- A trailer frame ends at the front in an upright steel panel across two rails. This part covers the top of that corner and ties panel and rails together.
- Datum: the panel's rear face (x = 0, x runs back), the centre line, and the rail tops (z = 0).
- The rails' top flanges are 15 mm thick, with inner edges at y = ±475.
- Hose connections reach 30 mm behind the panel, and their hoses need about 100 mm to bend down. Keep falling stones off them.
- A fitter must reach in from above to valves on the right rail's inner face, between x = 185 and 580.
- He may stand on it: 100 kg.
- 300 a year, outdoors. Panel and rails are S355.

The part should be deep at the rails, where it stiffens the corner, and shallow in the middle, where hands go in. So it is a flat 6 mm S355 plate, 950 wide and 430 long, with a round scoop 300 deep in its rear edge. At the centre line 130 mm remains, which covers the hose bends. Beside each rail the plate keeps its full 430, which gives a long weld to the flange.

The scoop is a single arc, so there is no inside corner for a crack to start from, and it ends in a 30 mm flat at each side. The top face lies level with the flanges.

Laser cutting makes the outline in one pass and needs no bend. The plate is welded to the panel and both flanges, then painted with the frame.

CAD program (CadQuery, mm):

```python
"""Nose deck."""

import cadquery as cq

PLATE = 6
RAIL_Y = 550
FLANGE_W = 150
FLANGE_IN = RAIL_Y - FLANGE_W / 2

result = (
    cq.Workplane("XY")
    .moveTo(0, -FLANGE_IN)
    .lineTo(430, -FLANGE_IN)
    .lineTo(430, 30 - FLANGE_IN)
    .threePointArc((430 - 300, 0), (430, FLANGE_IN - 30))
    .lineTo(430, FLANGE_IN)
    .lineTo(0, FLANGE_IN)
    .close()
    .extrude(-PLATE)
)
```
